At the front of a combat robot, an upright cover meets a sloping deck at a sharp corner. This part ties the cover's edge to the deck from inside, where no spanner reaches once both are on.

Datum: the line where the cover's back meets the deck's underside, at the part's middle.
- The two faces enclose 70.3°.
- Cover: two M5 screws from the front, 17.7 mm from the corner and 12 mm either side of the middle.
- Deck: one M5 screw from above, 18.9 mm from the corner, on the middle.
- Load: the cover and what hangs on it weigh 0.5 kg and see 40 g, so 200 N pulls it forward.
- Free room: 30 mm to either side of the middle and 40 mm from the corner along both faces.

Four a year. Covers come off often, so the threads must last.

Threads that are used often, in a place no spanner reaches, call for captive steel nuts in a bent sheet. I take 3 mm 5052-H32, which bends well and is thick enough to hold M5 clinch nuts.

The sheet is 44 mm wide and bent by 109.7° with a 4 mm inside radius, so its legs lie flat on both faces. Beyond the bend the legs are 20 and 18 mm long. The 200 N pull acts 17.7 mm from the corner: 3.5 N·m on a section of 66 mm³ gives 54 MPa, well below yield.

The holes for the cover's nuts are centred only 7.8 mm from the start of the bend. Cut beforehand, they could be drawn out of round, and any error in the bend would shift them. So the blank is laser cut and bent first, and all three 6.4 mm holes are drilled afterwards.

The part in CadQuery (millimetres):

```python
"""Cover bracket.

The origin lies on the cover's back where the bend starts, 9.9 mm from the brief's datum.
x runs toward the corner, y along it, z from the cover into the robot.
"""

import math
import cadquery as cq


def sin(a):
    return math.sin(math.radians(a))


def cos(a):
    return math.cos(math.radians(a))


def tan(a):
    return math.tan(math.radians(a))


CLINCH = (6.4, 0.9, 8.7, 2)  # self-clinching nut M5: hole, shank, body, height
TOP, APEX = 252, 705  # at the cover's back the deck's outer face stands this high over the robot's middle plane, and it meets that plane this far behind
SLOPE = math.degrees(math.atan2(TOP, APEX))
PANEL = 5
SHEET = 3
SHEET_R = 4  # inside radius of the bend
COVER_HIGH = 229
BRACKET_HOLES, BRACKET_WIDTH, BRACKET_LEGS, BRACKET_TOP = (-12, 12), 44, (20, 18), 9


def roof(u, depth=PANEL):
    """The height at u of the plane that lies this deep under the deck's outer face."""
    return TOP - u * tan(SLOPE) - depth / cos(SLOPE)


BRACKET_FOLD = 90 + SLOPE
BRACKET_Z = roof(0) - (SHEET_R + SHEET) * tan(BRACKET_FOLD / 2)  # height of the bend's start
BRACKET_FRONT_HOLES, BRACKET_TOP_HOLES = [(COVER_HIGH - BRACKET_Z, y) for y in BRACKET_HOLES], [(BRACKET_TOP, 0)]


def on_bend(r, angle):
    """The point (x, z) of the bend at that radius and angle."""
    return r * sin(angle), SHEET_R + SHEET - r * cos(angle)


width = BRACKET_WIDTH
first, second = BRACKET_LEGS
fold = BRACKET_FOLD
outer = SHEET_R + SHEET

start = on_bend(outer, fold)
end = (start[0] + second * cos(fold), start[1] + second * sin(fold))
leg = cq.Plane(
    origin=(start[0], 0, start[1]),
    xDir=(cos(fold), 0, sin(fold)),
    normal=(-sin(fold), 0, cos(fold)),
)

bent = (
    cq.Workplane("XZ")
    .moveTo(-first, 0)
    .lineTo(0, 0)
    .threePointArc(on_bend(outer, fold / 2), start)
    .lineTo(*end)
    .lineTo(end[0] - SHEET * sin(fold), end[1] + SHEET * cos(fold))
    .lineTo(*on_bend(SHEET_R, fold))
    .threePointArc(on_bend(SHEET_R, fold / 2), (0, SHEET))
    .lineTo(-first, SHEET)
    .close()
    .extrude(width / 2, both=True)
)

first_holes = (
    cq.Workplane("XY")
    .pushPoints(BRACKET_FRONT_HOLES)
    .circle(CLINCH[0] / 2)
    .extrude(SHEET + 1, both=True)
)
second_holes = (
    cq.Workplane(leg)
    .pushPoints(BRACKET_TOP_HOLES)
    .circle(CLINCH[0] / 2)
    .extrude(SHEET + 1, both=True)
)

result = bent.cut(first_holes).cut(second_holes)
```
